Design the root fitting of a drone's folding arm. Datum is the fold axis; x runs out along the arm, z up from it.

**Hinge block:** a fork 16 mm wide with a 4 mm pivot. A bridge spans it 14.5 mm above the axis, with 1.6 mm rounds at its ends. The block's front face, 3.5 mm out, stops the arm in flight, 5° above level. A sill ending 3.5 mm behind the axis stops it hanging plumb. Two friction washers, 4.1 × 6 × 1.5 mm, go between fitting and fork, squeezed 0.2 mm each.

**Lock:** an upright screw presses down 6.5 mm behind the axis and 11.3 mm above it, with the arm up.

**Arm tube:** 16 mm outside, axis at z 6.5, root at x 5, with a 2.7 mm upright cross hole at x 11.5. It must be replaceable.

**Wires:** a 10.2 × 5.2 mm plug, its corners rounded 0.5 mm, passes through.

Thrust is 18 N at x 282; prove it to 6.5 N m. With the arm folded, a leg and its bracket come within 17.5 mm of the tube's axis on its underside. 1,800 a year.

The lever is short: 6.5 N m against a stop about 15 mm above the pivot makes 430 N on a narrow crescent. That, and walls of 1.2 mm, lead me to 7075-T6, milled and anodised.

A tongue 14.8 mm wide enters the fork. Washer seats 0.7 mm deep on both sides give the 0.2 mm squeeze: 14.8 − 1.4 + 3.0 = 16.4 mm in a 16 mm gap. The heel's top slopes by 5°, so it lies level under the lock screw when the arm is up. Its farthest corner swings at 14.15 mm radius, 0.35 mm under the bridge, but the rounds at the bridge's ends also come down to 14.15 mm where the tongue's sides pass. Sharp side edges would have no clearance there and could jam. So the heel's two upper side edges have a chamfer, 0.5 mm at the back and running out forward, which leaves 0.25 mm; that fit is to be tested. An 11 × 6 mm way through the tongue passes the plug.

The socket is 18.5 mm outside with a 16.05 mm bore, 21 mm deep. A cross bolt keeps the tube from pulling out or turning, and a pinch screw takes up the play. The pinch lug, its slit and the saw cut that frees the collar are all underneath, because thrust presses the tube against the upper half at the mouth. The lug reaches 14.6 mm from the tube's axis, clear of the leg bracket.

CAD program (CadQuery, mm):

```python
"""Sleeve."""

from math import cos, radians, sin, tan
import cadquery as cq

M25 = 2.5
M25_CLEAR = 2.7
LEAD_IN = 0.3
DIHEDRAL = 5
SOCKET_D, SOCKET_BORE = 18.5, 16.05
BOLT_SEAT, BOLT_SEAT_D = 8.9, 6
LUG_REACH, LUG_R, LUG_T, LUG_FLANK = 12, 2.6, 10, 25
MILL_ROUND = 2.6
LUG_FROM_MOUTH, BOLT_FROM_MOUTH = 3.4, 14.5
SLIT_W, SLIT_L, SAW_CUT = 1.5, 7, 1  # a slit, and a cut half through that frees the collar
KNUCKLE_R = 3.5
PIVOT_HOLE = 4
WINDOW_ROUND = 1.6
BRAKE_SEAT = (5.9, 0.7)
TONGUE_W, KNUCKLE_ARC = 14.8, 75
HEEL_X, HEEL_FOOT, HEEL_PAD, HEEL_END = -7.5, 2.5, 11.3, -1.5
HEEL_CHAMFER = 0.5  # clears the rounds at the ends of the fork's bridge
WIRE_WAY = (11, 6)  # passes an XT30 plug
ARM_AXIS, SLEEVE_FLOOR, SLEEVE_MOUTH = 6.5, 5, 26


def socket_section(root, mouth):
    """A socket seen along its tube, with a rib toward the lug."""
    rib = LUG_REACH + LUG_R
    return (
        cq.Workplane("YZ", origin=(root, 0, 0))
        .circle(SOCKET_D / 2)
        .extrude(mouth - root)
        .moveTo(0, -rib / 2)
        .rect(LUG_T, rib)
        .extrude(mouth - root)
        .edges("|X")
        .filter(lambda e: -SOCKET_D / 2 < e.Center().z < -1)
        .fillet(MILL_ROUND)
    )


def lug_outline(start, end, lug):
    """A socket seen along its pinch screws, its axis on x: the barrel, and a lug below it."""
    flare = LUG_R / cos(radians(LUG_FLANK)) + (LUG_REACH - SOCKET_D / 2) * tan(radians(LUG_FLANK))
    shoulder = (LUG_R * cos(radians(LUG_FLANK)), LUG_REACH + LUG_R * sin(radians(LUG_FLANK)))
    start, end = start - 2 * MILL_ROUND, end + 2 * MILL_ROUND
    return (
        cq.Workplane("XZ")
        .moveTo(lug - shoulder[0], -shoulder[1])
        .lineTo(lug - flare, -SOCKET_D / 2)
        .lineTo(start, -SOCKET_D / 2)
        .lineTo(start, SOCKET_D)
        .lineTo(end, SOCKET_D)
        .lineTo(end, -SOCKET_D / 2)
        .lineTo(lug + flare, -SOCKET_D / 2)
        .lineTo(lug + shoulder[0], -shoulder[1])
        .threePointArc((lug, -LUG_REACH - LUG_R), (lug - shoulder[0], -shoulder[1]))
        .close()
        .extrude(SOCKET_D, both=True)
        .edges("|Y")
        .filter(lambda e: abs(abs(e.Center().x - lug) - flare) < 1e-3)
        .fillet(MILL_ROUND)
    )


def pinch_socket(root, floor, mouth):
    """The tube's socket, along x: a slit collar with its lug toward -z, and a cross bolt behind it."""
    lug, bolt = mouth - LUG_FROM_MOUTH, mouth - BOLT_FROM_MOUTH
    socket = (
        socket_section(root, mouth)
        .intersect(lug_outline(root, mouth, lug))
        .faces(">X")
        .workplane(origin=(mouth, 0, 0))
        .cskHole(SOCKET_BORE, SOCKET_BORE + 2 * LEAD_IN, 90, depth=mouth - floor)
    )
    slit = cq.Workplane(origin=(mouth - SLIT_L / 2, 0, -SOCKET_D / 2)).box(SLIT_L, SLIT_W, SOCKET_D)
    saw_cut = cq.Workplane(origin=(mouth - SLIT_L - SAW_CUT / 2, 0, -SOCKET_D / 2)).box(
        SAW_CUT, 2 * SOCKET_D, SOCKET_D
    )
    pinch_screw = cq.Workplane("XZ", origin=(lug, 0, -LUG_REACH))
    cross_bolt = cq.Workplane("XY", origin=(bolt, 0, BOLT_SEAT))
    return (
        socket.cut(slit)
        .cut(saw_cut)
        .cut(pinch_screw.circle(M25 / 2).extrude(LUG_T / 2, both=True))
        .cut(pinch_screw.circle(M25_CLEAR / 2).extrude(LUG_T / 2))
        .cut(cross_bolt.circle(BOLT_SEAT_D / 2).extrude(1))
        .cut(cross_bolt.circle(M25_CLEAR / 2).extrude(-(SOCKET_D + 1)))
    )


def heel_height(x):
    """The pad under the lock screw lies level when the arm is up."""
    return HEEL_PAD / cos(radians(DIHEDRAL)) - x * tan(radians(DIHEDRAL))


def knuckle_point(turn):
    """A point on the knuckle, so many degrees from its lowest point toward the heel."""
    return (-KNUCKLE_R * sin(radians(turn)), -KNUCKLE_R * cos(radians(turn)))


tongue = (
    cq.Workplane("XZ")
    .moveTo(0, -KNUCKLE_R)
    .threePointArc(knuckle_point(KNUCKLE_ARC / 2), knuckle_point(KNUCKLE_ARC))
    .tangentArcPoint((HEEL_X, HEEL_FOOT), relative=False)
    .lineTo(HEEL_X, heel_height(HEEL_X))
    .lineTo(HEEL_END, heel_height(HEEL_END))
    .lineTo(KNUCKLE_R, heel_height(HEEL_END))
    .lineTo(KNUCKLE_R, -KNUCKLE_R)
    .close()
    .extrude(TONGUE_W / 2, both=True)
)

# Cut level, the chamfer runs out forward as the heel's top slopes down
heel_chamfers = (
    cq.Workplane("YZ", origin=(HEEL_X, 0, 0))
    .pushPoints([(y, heel_height(HEEL_X)) for y in (-TONGUE_W / 2, TONGUE_W / 2)])
    .polygon(4, 2 * HEEL_CHAMFER)
    .extrude(HEEL_END - HEEL_X)
)

wire_way = (
    cq.Workplane("YZ", origin=(HEEL_X, 0, ARM_AXIS))
    .rect(*WIRE_WAY)
    .extrude(SLEEVE_FLOOR - HEEL_X)
    .edges("|X")
    .fillet(WINDOW_ROUND)
)

pivot = cq.Workplane("XZ").circle(PIVOT_HOLE / 2).extrude(TONGUE_W / 2, both=True)
brake_seat = cq.Workplane("XZ", origin=(0, -TONGUE_W / 2, 0)).circle(BRAKE_SEAT[0] / 2).extrude(-BRAKE_SEAT[1])

sleeve = (
    tongue.cut(heel_chamfers)
    .union(pinch_socket(KNUCKLE_R, SLEEVE_FLOOR, SLEEVE_MOUTH).translate((0, 0, ARM_AXIS)))
    .cut(wire_way)
    .cut(pivot)
    .cut(brake_seat)
    .cut(brake_seat.translate((0, TONGUE_W - BRAKE_SEAT[1], 0)))
)

result = sleeve
```
